This plate turns with the first gear of a wheelchair's robot arm and carries the second drive's plate square to itself. Datum: the gear's axis and your face toward it. The gear's output has a 58 mm boss, 3 mm proud, and eight M8 threads on a 42 mm circle, the first 22.5° off the line to the next plate. That plate is 107 mm wide; its near face is 56.5 mm from the axis, with M5 holes at ±15 and ±36 mm and 3 mm dowel holes at ±25.5, all 5 mm behind datum. A tie plate lies 53.5 mm out on each side, with M4 holes at 35.5 and 48.5 mm and a dowel hole at 28.5 mm toward the next plate. A fixed optical switch, 47 mm from the axis, must tell which half-turn the arm is in. The arm swings 170° each way from home; there the switch stands 117° from the line to the next plate, anticlockwise as seen from the gear. Peak torque: 140 N m. Two a year.

The neighbours ask for a flat plate with a square foot and good threads in its edges. It is 10 mm thick aluminium 6061-T6, 107 mm wide, with a round head about the gear's axis. Milling suits it: the boss's seat and the edges must be true to each other, and two a year pay for no tool.

A 1.5 mm deep recess centres the plate on the 58 mm boss, and eight 9 mm holes pass the M8 screws. At 140 N m each carries 140 / 0.021 / 8 = 830 N.

Four M5 threads in the foot have room for 10 mm of screw. The peak torque pulls the outer ones with about 1.7 kN, against a preload of 8. Dowel seats in foot and flanks locate the next plate and the ties, which stops slip.

For the switch, the rim is cut back to 42 mm radius over about half a turn. The switch sees metal on one side of home and none on the other.

The part in CadQuery (millimetres):

```python
"""Shoulder base."""

import math
import cadquery as cq

PITCH = {2: 0.4, 2.5: 0.45, 3: 0.5, 4: 0.7, 5: 0.8, 6: 1, 8: 1.25, 10: 1.5, 6.35: 1.27}
TAP_DRILL = {2: 1.6, 2.5: 2.05, 3: 2.5, 4: 3.3, 5: 4.2, 6: 5, 8: 6.8, 10: 8.5, 6.35: 5.1}
CLEAR = {2: 2.4, 2.5: 2.9, 3: 3.4, 4: 4.5, 5: 5.5, 6: 6.6, 8: 9, 10: 11}
PRESS = 0.02
DOWEL_D, LONG_DOWEL, SHORT_DOWEL = 3, 10, 8  # ISO 2338
DOWEL_TIGHT = DOWEL_D - PRESS
D2 = 146
GEAR_FLANGE, GEAR_LENGTH, GEAR_BOSS = 107, 46, 58
BOLT_COUNT, BOLT_M, BOLT_CIRCLE, BOLT_FIRST = 8, 8, 42, 22.5
RECESS = 1.5
HOME_NOTCH = (54, 24, 38, 189)  # makes the shoulder base a half-turn flag for J1: radius, width, from and to
THICK = 10
ROLL_PLATE_FOOT = 25
J2_FACE = D2 - ROLL_PLATE_FOOT - THICK + RECESS - GEAR_LENGTH
GUSSET_HOLES, GUSSET_DOWELS = (18, 31), (38,)  # a dowel in each leg makes it a tie that can't slip
GUSSET_T, GUSSET_SCREW = 4, 10
RADIUS, BASE = GEAR_FLANGE / 2, J2_FACE - THICK
ROW, ROW_M, ROW_DOWEL = (-36, -15, 15, 36), 5, 25.5
END_GRIP = {4: 6, 5: 10}  # thread that a bracket's screw engages; the M5 are drawn up to 8 kN
SIDES = (-1, 1)


def sin(angle):
    return math.sin(math.radians(angle))


def cos(angle):
    return math.cos(math.radians(angle))


def drilled(body, plane, points, d, depth):
    """Holes that go into a face, against the plane's normal."""
    return body.cut(cq.Workplane(plane).pushPoints(points).circle(d / 2).extrude(-depth))


def tapped(body, plane, points, m, grip):
    """Blind threads for screws that engage by grip, with room for the tap's lead."""
    thread = round(grip + 1.7 * PITCH[m], 1)
    body = drilled(body, plane, points, m, thread)
    return drilled(body, plane, points, TAP_DRILL[m], round(thread + 1.7 * PITCH[m], 1))


def reamed(body, plane, points, d, depth):
    """Blind seats for pins, with room under their ends."""
    return drilled(body, plane, points, d, depth + 1)


def leg(radius, foot, t):
    """A plate with a round head and a square foot."""
    return (
        cq.Workplane("XY")
        .moveTo(-radius, 0)
        .lineTo(-radius, -foot)
        .lineTo(radius, -foot)
        .lineTo(radius, 0)
        .threePointArc((0, radius), (-radius, 0))
        .close()
        .extrude(-t)
    )


def gusset_holes(body, corner):
    for side in SIDES:
        edge = cq.Plane(origin=(side * RADIUS, corner, -THICK / 2), xDir=(0, 1, 0), normal=(side, 0, 0))
        body = tapped(body, edge, [(h, 0) for h in GUSSET_HOLES], 4, GUSSET_SCREW - GUSSET_T)
        body = reamed(body, edge, [(h, 0) for h in GUSSET_DOWELS], DOWEL_TIGHT, SHORT_DOWEL - GUSSET_T)
    return body


def base_plate():
    body = leg(RADIUS, BASE, THICK)
    foot = cq.Plane(origin=(0, -BASE, -THICK / 2), xDir=(1, 0, 0), normal=(0, -1, 0))
    body = tapped(body, foot, [(x, 0) for x in ROW], ROW_M, END_GRIP[ROW_M])
    body = reamed(body, foot, [(side * ROW_DOWEL, 0) for side in SIDES], DOWEL_TIGHT, LONG_DOWEL / 2)
    return gusset_holes(body, -BASE - THICK)


def output_seat(body, t):
    """A pilot bore with its lead-in, and the ring of bolts."""
    body = body.cut(cq.Workplane("XY").circle(GEAR_BOSS / 2).extrude(-RECESS))
    body = body.faces(">Z").edges(cq.selectors.RadiusNthSelector(0)).chamfer(0.3)
    bolts = (
        cq.Workplane("XY")
        .polarArray(BOLT_CIRCLE / 2, BOLT_FIRST, 360, BOLT_COUNT)
        .circle(CLEAR[BOLT_M] / 2)
        .extrude(-t)
    )
    return body.cut(bolts)


def arc_slot(radius, width, start, end, t):
    """A slot along an arc, with round ends."""

    def at(r, angle, along=0):
        return (r * cos(angle) - along * sin(angle), r * sin(angle) + along * cos(angle))

    inner, outer, middle = radius - width / 2, radius + width / 2, (start + end) / 2
    return (
        cq.Workplane("XY")
        .moveTo(*at(outer, start))
        .threePointArc(at(outer, middle), at(outer, end))
        .threePointArc(at(radius, end, width / 2), at(inner, end))
        .threePointArc(at(inner, middle), at(inner, start))
        .threePointArc(at(radius, start, -width / 2), at(outer, start))
        .close()
        .extrude(-t)
    )


radius, width, start, end = HOME_NOTCH
base = base_plate()
base = output_seat(base, THICK)
base = base.cut(arc_slot(radius, width, start, end, THICK))

result = base
```
